Two of these stand side by side and carry the boom frame of a small sprayer, and the frame has to lift off them for transport or repair. Each rises from the top of a 25 mm square steel crossbar, which is the datum. The frame's lower rail has its underside 218.5 mm above that. From the rail hangs a solid steel stub, 20 mm square and 100 mm long, with M6 threads running front to back 137 and 190 mm above the datum. In a 3 g jolt each upright takes 45 Nm at its foot, fore and aft. It stands in spray and rain; 200 a year.

The hanging stub suggests the joint: a square tube that it slides into. I take 25 x 25 x 2 tube in S235, whose 21 mm inside leaves the stub 1 mm of play. Two screws from the front draw the stub against the front wall, which takes that play out.

The tube is sawn to 216.5 mm, 2 mm short of the rail. The rail therefore never lands on the tube's end, and the screws alone set the height. Two 6.6 mm holes go through both walls at 137 and 190 mm, drilled in a jig.

The foot, welded to the crossbar, is the most loaded place: 45 Nm on about 1,240 mm3 gives 36 MPa. The rain that gets in at the open top drains through a notch 6 mm wide and 5 mm high in the foot end of one side wall, at its middle, where fore-and-aft bending is least: it takes only 3 mm3 off the 1,240. The weld stops on either side of it. The notch starts at the crossbar itself, because a 3 mm hole 8 mm above the foot would leave 6.5 mm of water, about 3 ml, to rust the foot from inside.

The part in build123d (millimetres):

```python
"""Upright."""

from build123d import *

CLEAR = {3: 3.4, 4: 4.5, 5: 5.5, 6: 6.6, 8: 9, 10: 11, 16: 17}  # ISO 273 medium, but fine for M16
RIM = 326
DECK_T = 3
DECK_Z = RIM + DECK_T
TUBE = 25
TUBE_T = 2
TUBE_R = 2.5
UPRIGHT_BOLTS = (491, 544)
LOWER_Z = 585
UPRIGHT_L = LOWER_Z - TUBE / 2 - 2 - DECK_Z - TUBE
DOWN = (0, 0, -1)
FORE = (0, -1, 0)
AFT = (0, 1, 0)
CUT = Mode.SUBTRACT


def holes(points, d, depth, way=DOWN):
    """Holes that start at the points."""
    add([Solid.make_cylinder(d / 2, depth, Plane(p, z_dir=way)) for p in points], mode=CUT)


def square_tube(w, h, wall, r, z0, z1):
    with BuildSketch(Plane.XY.offset(z0)) as s:
        RectangleRounded(w, h, r)
        RectangleRounded(w - 2 * wall, h - 2 * wall, r - wall, mode=CUT)
    extrude(s.sketch, z1 - z0)


NOTCH_W, NOTCH_H = 6, 5  # drains the foot, through one side wall; the weld stops on either side
UPRIGHT_HOLES = [(z - DECK_Z - TUBE, CLEAR[6], "face") for z in UPRIGHT_BOLTS]


def hole_line(z, how):
    """Mouth, way and depth of a hole in a square tube."""
    return {"face": ((0, -TUBE / 2, z), AFT, TUBE), "back": ((0, TUBE / 2, z), FORE, TUBE_T + 1),
            "top": ((TUBE / 2, 0, z), (-1, 0, 0), TUBE_T + 1), "both": ((TUBE / 2, 0, z), (-1, 0, 0), TUBE)}[how]


z0 = 0
z1 = UPRIGHT_L
drilled = UPRIGHT_HOLES

with BuildPart() as p:
    square_tube(TUBE, TUBE, TUBE_T, TUBE_R, z0, z1)
    for z, d, how in drilled:
        mouth, way, depth = hole_line(z, how)
        holes([mouth], d, depth, way)
    with Locations((TUBE / 2, 0, 0)):  # half of the box lies below the foot
        Box(2 * TUBE_T + 2, NOTCH_W, 2 * NOTCH_H, mode=CUT)

result = p.part
```
